Left shoulder of an exoskeleton: design the short link between an upright hinge and the rocking joint housing ahead of it. Datum is the upright hinge at mid-height.

Upright hinge: 8 mm pin in a fork with a 28.2 mm gap, 40 mm over its ears, ears 9.5 mm round the pin, floor 9.5 mm from it. Seen from above, the fork comes from behind, between 15 and 70 degrees inward; stop it at both.
Housing pivot: 34 ahead, 8 outward, 12.5 below, axis sideways, 8 mm pin. The housing's plates are 16 mm apart and end 10.5 mm round the pivot at the rear; it rocks 15 degrees each way, and its web starts 15 mm ahead of the pivot, 12 above and below.
All bushes: 10 mm outside, 6.5 in the seat, 15 x 1 flange.
A 6 mm thick link with a 13 mm eye pulls up to 1,550 N on a 6 mm pin 28 mm above the pivot, midway between the plates. It pulls forward, 5 to 33 degrees below level. An M3 earth screw goes on the outer side.

The upright hinge sees 48 N m of tilt. 20 a year.

Two crossed axes and a pin sit within 40 mm of each other, and the linkage depends on the pivot and pin being parallel. I mill the yoke from solid 7075-T6 and bore those two in one set-up.

The rear is a knuckle 26 mm high, which with two flanges leaves 0.2 mm in the fork. Its bushes are centred 19.5 mm apart, so 48 N m gives 2,460 N each, or 47 MPa on 8 x 6.5 mm. Two flats 9.5 mm from the pin meet the fork's floor at 15 and 70 degrees. The body is stepped away above and below, to clear the ears and the pin's ends.

The front is an upright tongue 13.8 mm thick, again with 0.2 mm of play between the plates. It ends 10 mm ahead of the pivot, so it can rock without touching the web.

A 6.4 mm slot in its top takes the link's eye. Above the step, a round end to the slot would leave a skin only 0.3 mm thick at the tongue's back, and the cutter would tear it. So the slot runs out through the back there, 6.4 mm wide, from the level of the knuckle's top face upward. The 3.7 mm cheeks hold the pin at both ends: 1,550 N on 2 x 3.7 x 6 mm is 35 MPa.

The part in FreeCAD (millimetres):

```python
"""Left yoke. The origin is on the upright hinge's axis, 2.5 mm above its mid-height; x is backward, y inward, z up."""

import math

import FreeCAD as App
import Part
from FreeCAD import Vector

UP, DOWN = Vector(0, 0, 1), Vector(0, 0, -1)
INWARD, OUTWARD = Vector(0, 1, 0), Vector(0, -1, 0)
PITCH = {3: 0.5}
LEAD_IN = 0.3


def polar(radius, angle, centre=(0, 0)):
    return centre[0] + radius * math.cos(math.radians(angle)), centre[1] + radius * math.sin(math.radians(angle))


KNEE_RANGE = (-40, 15)
KNUCKLE_H = 41
HINGE_SEAT = 10
BUSH_LEAD = 0.6
WEB_L = 166
KNEE = 30
TONGUE_T = 13.8
NOSE_R = 10
A3_DROP = 15
BEAM_FOOT = -A3_DROP - NOSE_R - 0.5
BEAM_MID = (BEAM_FOOT + KNUCKLE_H / 2) / 2
A3_AT = (-34, -8)
KNEE_H = 26
KNEE_R = 9.5
KNEE_STOP = 6
YOKE_STEP, YOKE_SLOT_Y = A3_AT[0] + NOSE_R + 0.5, 16.5
BOND_AT = (5, 13)
ANCHOR_E = 28
LINK_T = 6
JOURNAL = 6
LINK_SLOT = LINK_T + 0.4


def raise_(outline, z0, z1):
    return outline.translated(Vector(0, 0, z0)).extrude(Vector(0, 0, z1 - z0))


def rounded(points, radius):
    """A polygon with rounded corners; a third number in a point is that corner's own radius."""
    corners = []
    for i, (x, y, *own) in enumerate(points):
        size = (own or [radius])[0]
        corner = Vector(x, y, 0)
        if not size:
            corners.append((corner, None, corner))
            continue
        before = (Vector(*points[i - 1][:2], 0) - corner).normalize()
        after = (Vector(*points[(i + 1) % len(points)][:2], 0) - corner).normalize()
        half = before.getAngle(after) / 2
        reach = size / math.tan(half)
        middle = corner + (before + after).normalize() * (size / math.sin(half) - size)
        corners.append((corner + before * reach, middle, corner + after * reach))
    edges = []
    for i, (start, middle, end) in enumerate(corners):
        edges.append(Part.LineSegment(corners[i - 1][2], start).toShape())
        if middle is not None:
            edges.append(Part.Arc(start, middle, end).toShape())
    return Part.Face(Part.Wire(edges))


def lead_in(d, at, along, lead=LEAD_IN):
    return Part.makeCone(d / 2 + lead, d / 2, lead, at, along)


def reamed(d, depth, at, along, lead=LEAD_IN):
    """A through hole with a lead-in at its mouth."""
    return [Part.makeCylinder(d / 2, depth, at, along), lead_in(d, at, along, lead)]


def tapped(d, depth, at, along):
    """A blind thread with a lead-in, and the drill that goes before the tap."""
    core, floor = d - PITCH[d], depth + 3 * PITCH[d]
    return [
        Part.makeCylinder(d / 2, depth, at, along),
        lead_in(d, at, along),
        Part.makeCylinder(core / 2, floor, at, along),
        Part.makeCone(core / 2, 0, 0.3 * core, at + along * floor, along),
    ]


def stop_faces(centre, first, last, gap, face):
    """A knuckle's corners: two flats that meet the fork's floor at the ends of its range, and the nose between."""
    nose = polar(gap / math.cos(math.radians((last - first) / 2)), (first + last) / 2, centre)
    return [(*polar(face, first - 90, polar(gap, first, centre)), 1.5), (*nose, gap + 0.5), (*polar(face, last + 90, polar(gap, last, centre)), 1.5)]


# The tongue's frame in the yoke's: its origin is on the housing pivot, x backward, y up, z outward.
NOSE_FRAME = App.Placement(Vector(A3_AT[0], A3_AT[1], -A3_DROP), App.Rotation(Vector(1, 0, 0), 90))
KNEE_Z = (BEAM_MID - KNEE_H / 2, BEAM_MID + KNEE_H / 2)


def on_tongue(x, y, z=TONGUE_T / 2):
    return NOSE_FRAME.multVec(Vector(x, y, z))


def yoke_outline():
    outer, nose, inner = stop_faces((0, 0), KNEE - KNEE_RANGE[1], KNEE - KNEE_RANGE[0], KNEE_R, KNEE_STOP)
    tip, near, far = A3_AT[0] - NOSE_R, A3_AT[1] + TONGUE_T / 2, A3_AT[1] - TONGUE_T / 2
    return rounded([outer, nose, inner, (YOKE_STEP + 3, near, 7), (tip, near, 0.5), (tip, far, 0.5), (YOKE_STEP + 1, far, 1), (-16, -6, 7), (-3, -KNEE_R, 8), (6, -KNEE_R, 8)], 0)


def nose_outline():
    """The yoke's tongue from the side, in the tongue's frame."""
    low, high = BEAM_FOOT + A3_DROP, KNUCKLE_H / 2 + A3_DROP
    return rounded([(-NOSE_R, low), (WEB_L, low, 0), (WEB_L, high, 0), (-NOSE_R, high)], NOSE_R)


def yoke_step(z0, z1):
    return Part.makeBox(22 - YOKE_STEP, 48, z1 - z0, Vector(YOKE_STEP, -26, z0))


def yoke_slot():
    """The tracking link's rear eye lies here, on a pin that is held at both ends."""
    floor, top = YOKE_SLOT_Y - A3_DROP, KNUCKLE_H / 2 + 1
    back, side = A3_AT[0] - 3 + NOSE_R, A3_AT[1] - LINK_SLOT / 2
    return [
        Part.makeBox(2 * NOSE_R, LINK_SLOT, top - floor, Vector(back - 2 * NOSE_R, side, floor)),
        Part.makeCylinder(LINK_SLOT / 2, top - floor, Vector(back, A3_AT[1], floor)),
        # above the knuckle it runs out through the back
        Part.makeBox(2 * NOSE_R, LINK_SLOT, top - KNEE_Z[1], Vector(back - NOSE_R, side, KNEE_Z[1])),
    ]


def make_left_yoke():
    tongue = raise_(nose_outline(), -WEB_L, WEB_L).transformed(NOSE_FRAME.toMatrix())
    yoke = raise_(yoke_outline(), BEAM_FOOT - 1, KNUCKLE_H / 2 + 1).common(tongue)

    cuts = [yoke_step(KNEE_Z[1], KNUCKLE_H / 2 + 1), yoke_step(BEAM_FOOT - 1, KNEE_Z[0])]
    cuts += yoke_slot()

    cuts += reamed(HINGE_SEAT, TONGUE_T, on_tongue(0, 0), INWARD, BUSH_LEAD)
    cuts.append(lead_in(HINGE_SEAT, on_tongue(0, 0, -TONGUE_T / 2), OUTWARD, BUSH_LEAD))
    cuts += reamed(JOURNAL, TONGUE_T, on_tongue(0, ANCHOR_E), INWARD)
    cuts += tapped(3, 7, on_tongue(*BOND_AT), INWARD)

    cuts += reamed(HINGE_SEAT, KNEE_H, Vector(0, 0, KNEE_Z[1]), DOWN, BUSH_LEAD)
    cuts.append(lead_in(HINGE_SEAT, Vector(0, 0, KNEE_Z[0]), UP, BUSH_LEAD))

    for tool in cuts:
        yoke = yoke.cut(tool)
    return yoke.removeSplitter()


result = make_left_yoke()
Part.show(result)
```
